A servo folds the right outer wing of a small aircraft through this link, both pushing and pulling. With the wrist axis as datum, x outward, y forward and z up, the wing's lug has an upright eye 7 mm from the axis that swings from 70° to 110° clockwise of x, 5.9 mm up; the servo's shaft points forward at x = -41, z = -1.4, and its horn has an eye at 6.5 mm radius, 4.7 mm behind the wrist, that works near the top of its circle. Both eyes are 1.05 mm holes with a 0.4 mm land between countersinks, the servo stalls at 130 N mm, which puts 20 N on the link with the horn upright and 22 N at the ends of its swing, and two links are needed a year.

The link must carry 22 N both ways between two eyes whose axes stand at right angles. I bend it from 1 mm spring steel wire, with no separate end fittings.

- **Length:** the eyes are 41.1 mm apart. The horn then leans about 21° outward with the wing spread and 22° inward with it folded, so it works evenly about upright.
- **Buckling:** π² × 200,000 × 0.049 / 41² = 58 N, 2.6 times the greatest stall force.
- **Ends:** each has a Z-bend with a 4.6 mm jog, one crosswise and one upright to suit its eye. Bends of 2 mm radius leave 0.6 mm of straight wire in the jog, enough for the 0.4 mm land.
- **Stress:** the jog sets the wire 2.3 mm off the eye, so 22 × 2.3 / 0.098 = 516 MPa at its ends. Pushing also bows the wire, which makes this a quarter more at mid-length; with 22 / 0.785 = 28 MPa of direct compression the peak is about 675 MPa. Spring steel wire bears over 1,000 MPa.

A 3.5 mm tail beyond each jog keeps the wire hooked in. The horn is threaded on while loose, then set on its shaft.

The part in CadQuery (millimetres):

```python
"""Wrist rod R."""

import cadquery as cq

JOG, ROD_BEND, ROD_TAIL = 4.6, 2, 3.5  # the Z-bend at a pushrod's end
WRIST_ROD = 41


def rod_path(length, first, second):
    """Corners of a pushrod along x, from the middle of its first eye; first and second are the ways of its two jogs."""
    start = cq.Vector(first) * (JOG / 2)
    knee = start + cq.Vector(length, 0, 0)
    end, tail = knee + cq.Vector(second) * JOG, cq.Vector(ROD_TAIL, 0, 0)
    return [start * -1 - tail, start * -1, start, knee, end, end + tail]


d, corners = 1, rod_path(WRIST_ROD, (0, -1, 0), (0, 0, 1))
path = cq.Wire.makePolygon(corners).fillet(ROD_BEND)

result = cq.Workplane("YZ", origin=corners[0].toTuple()).circle(d / 2).sweep(path)
```
